Design the plate that ties the top of a six-lamp tower together and carries the head. Radii are from the tower's axis, angles from +x.

Below:
- hollow column, M5 screw ports at R59, 30° + 60°k; wire channels at R61, 0° and 180°; 80 mm air passage
- guard rods, M5, R108, 60°k
- lamps, R88, 30° + 60°k, in collars 32 mm in diameter

Above:
- lamp holders, two M3 each, 46 mm apart, square to the radius
- air inlet, four M3, R48, from 45°
- fan, three M4 studs 6 mm long, R88, from 60°
- lid, three M4 screws from below, R88, from 0°
- head band, 258 mm outside, four M4, R121, from 45°
- sensors at R120 every 90° from 0°, two M3 each, 21 mm apart, square to the radius
- earth screw, M4, at x 31, y -54; the plate also earths column and rods through their screws, and the head's metal bowl through 8 mm brass sleeves on the band's screws
- leads from the wire channels, in rubber bushes made for 16 mm holes in 6 mm plate

People may push the head with 100 N, 50 mm above the plate. UV-C light; 150 a year.

This is a hole pattern that must stay flat and hold threads in UV-C light. A disc of 6061-T6, laser cut, tapped and powder coated, does that without loose nuts.

Coated all over, though, the plate would not earth the metal round it. So every thread is masked before coating and, on the upper face, a 10 mm circle round the earth screw, the twelve M5 holes and the band's four holes. The heads of the M5 socket screws, 8.5 mm across, and the 8 mm sleeves then seat on bare metal.

At 6 mm thick it gives M4 one and a half diameters of thread and M3 two, and the fan's 6 mm studs use the full depth. The diameter is 258 mm, flush with the head band; the band's screws then have 6 mm from hole edge to rim.

Holes for screws that pass through are 5.5 mm for column and rods and 4.5 mm for the lid; the rest are tapped. The collar holes are 32.4 mm, which leaves 10 mm of metal to the column's screw holes. Two 16 mm holes take the bushes of the leads, and the 80 mm opening matches the air passage.

The 100 N push gives only 100 x 0.05 = 5 N m at the plate, shared by twelve M5 screws into column and rods.

The part in OpenSCAD (millimetres):

```openscad
// Top plate.
// Masked before powder coating: every thread and, on the upper face, 10 mm
// circles round END_EARTH, the rods, the ports and the neck bolts.

$fn = 96;

CLEAR_4 = 4.5;  // clearance holes
CLEAR_5 = 5.5;
END_EARTH = [31, -54];
LAMPS = 6;
LAMP_R = 88;
COLLAR_D = 32;
HOLDER_HOLES = 46;
ROD_R = 108;
PORT_R = 59;
WAY_X = 61;
WAY_D = 16;
DUCT_D = 80;
TOP_T = 6;
TOP_D = 258;
NECK_BOLT_R = 121;
PIR_R = 120;
PIR_HOLES = 21;
SPACER_R = 88;
INLET_HOLES_R = 48;

// Children spaced evenly round a circle, each with its x axis pointing outwards.
module ring(r, count, start = 0) {
    for (k = [0 : count - 1])
        rotate(start + 360 * k / count) translate([r, 0]) children();
}

// Two children, w apart, square to the radius.
module pair(w) {
    for (y = [-w / 2, w / 2])
        translate([0, y]) children();
}

module end_holes() {
    circle(d = DUCT_D);
    ring(LAMP_R, LAMPS, 30) {
        circle(d = COLLAR_D + 0.4);
        pair(HOLDER_HOLES) circle(d = 3);
    }
    ring(WAY_X, 2) circle(d = WAY_D);
    ring(ROD_R, LAMPS) circle(d = CLEAR_5);
    ring(PORT_R, 6, 30) circle(d = CLEAR_5);
    translate(END_EARTH) circle(d = 4);
}

module top_plate() {
    linear_extrude(TOP_T)
        difference() {
            circle(d = TOP_D, $fn = 360);
            end_holes();
            // Lid spacers
            ring(SPACER_R, 3) circle(d = CLEAR_4);
            // Neck bolts and fan spacers
            ring(NECK_BOLT_R, 4, 45) circle(d = 4);
            ring(SPACER_R, 3, 60) circle(d = 4);
            // PIR and inlet bolts
            ring(PIR_R, 4) pair(PIR_HOLES) circle(d = 3);
            ring(INLET_HOLES_R, 4, 45) circle(d = 3);
        }
}

top_plate();
```
